- Two of these carry a transformer's core and coils, 210 kg together, on the floor of an oil tank.
- Four rubber buffers, Ø25 with a 13 bore and 25 high, press the load down from the tank's cover, two over each skid's end of the core. They are squeezed by 4, ±3.
- Datum: the tank floor, and the middle line between its front and rear walls, which are 272 apart at the floor. Each steps outward by 4 higher up, the rear wall at 21 and the front wall at 254.
- The core's underside lies at 27, over an insulating board 2 thick and 44 wide. It may bear on only the middle 45 mm, front to rear.
- Clamps beside the core have M10 holes 80 either side of the middle. The bolts come from below, with heads 6.4 high.
- A fixed pin, Ø20 and 63 high with a cone down to Ø2 at its tip, stands 112 from the middle, in front on one skid and behind on the other. It must centre the load as it is lowered blind.
- Sideways the load may arrive 7 mm off.
- 1,000 a year.

A folded channel standing on its legs gives the 25 mm height from 4 mm plate, and leaves the bolt heads about 15 mm above the floor. It is laser-cut with its holes and cut corners, countersunk at the pin holes and bent twice.

Each skid carries about 1,030 N of weight. Two buffers add up to about 1,150 N when squeezed by 7, if their rubber has a modulus of 4 MPa; that makes 2,180 N. If all of it rests on the middle 45 mm, the 44 wide board bends the back between its legs, 52 apart: 2,180 × (52/4 - 44/8) over 120 mm³ is 136 MPa, against a yield of 235 for S235 plate.

The length of 260 leaves 6 mm at each wall near the floor, but 10 mm above the walls' steps. The skid meets the pin's tip above the rear step, so the worst offset is √(10² + 7²) = 12.2 mm. A plain 22 mm hole catches the pin's 2 mm tip only up to 10 mm off, so the load could miss by 2.2 mm and come down on the tip. Both pin holes therefore have a 90° countersink on the underside, Ø28 and 3 deep, which catches the tip up to 13 mm off and leaves the 22 mm bore to centre the load.

A square front end could also land on the front wall's step, overlapping it by up to 4 mm. The legs' four lower corners are cut off by 6 mm at 45°, so that they slide past it.

Pin holes at both ends make the two skids identical, whichever way round they are fitted.

The part in FreeCAD (millimetres):

```python
"""Core skid."""

import FreeCAD as App
import Part
from FreeCAD import Vector

CLEARANCE = {5: 5.5, 6: 6.6, 8: 9, 10: 11, 12: 13.5}
LOCATOR_D = 20
LOCATOR_Y = 112
PACKETS = ((100, 45), (85, 69), (65, 88), (40, 102))  # strip width and stack over it: four steps, 80 cm2 of iron
STACK = PACKETS[-1][1]
SKID_L, SKID_W, SKID_H, SKID_T = 260, 60, 25, 4
PIN_MOUTH_D = 28  # countersink under the pin holes, which catches the pin's tip
CORNER_CUT = 6  # off the legs' lower corners, which slide past the step in the tank's wall
BOARD_T = 2
CLAMP_Y = STACK / 2 + BOARD_T
FLANGE_HOLE_Y = CLAMP_Y + 27


def rounded_block(length, width, height, radius):
    """A block along y, standing on z = 0, with its two long top edges rounded."""
    block = Part.makeBox(width, length, height, Vector(-width / 2, -length / 2, 0))
    edges = [
        e for e in block.Edges
        if abs(e.CenterOfMass.z - height) < 1e-6 and abs(e.CenterOfMass.y) < 1e-6
    ]
    return block.makeFillet(radius, edges)


SKID_HOLES = [(FLANGE_HOLE_Y, CLEARANCE[10]), (LOCATOR_Y, LOCATOR_D + 2)]  # y and diameter
length = SKID_L
width = SKID_W
height = SKID_H
t = SKID_T
holes = SKID_HOLES

# bent sheet with an inside radius of t
part = rounded_block(length, width, height, 2 * t)
end_edges = [
    e for e in part.Edges
    if abs(e.CenterOfMass.z) < 1e-6 and abs(abs(e.CenterOfMass.y) - length / 2) < 1e-6
]
part = part.makeChamfer(CORNER_CUT, end_edges)
part = part.cut(rounded_block(length, width - 2 * t, height - t, t))

for y, d in holes:
    for side in (1, -1):
        part = part.cut(Part.makeCylinder(d / 2, height + 2, Vector(0, side * y, -1)))

# 90 degree countersinks on the underside: each cone is as high as its radius
for side in (1, -1):
    part = part.cut(Part.makeCone(PIN_MOUTH_D / 2, 0, PIN_MOUTH_D / 2, Vector(0, side * LOCATOR_Y, height - t)))

result = part
Part.show(result)
```
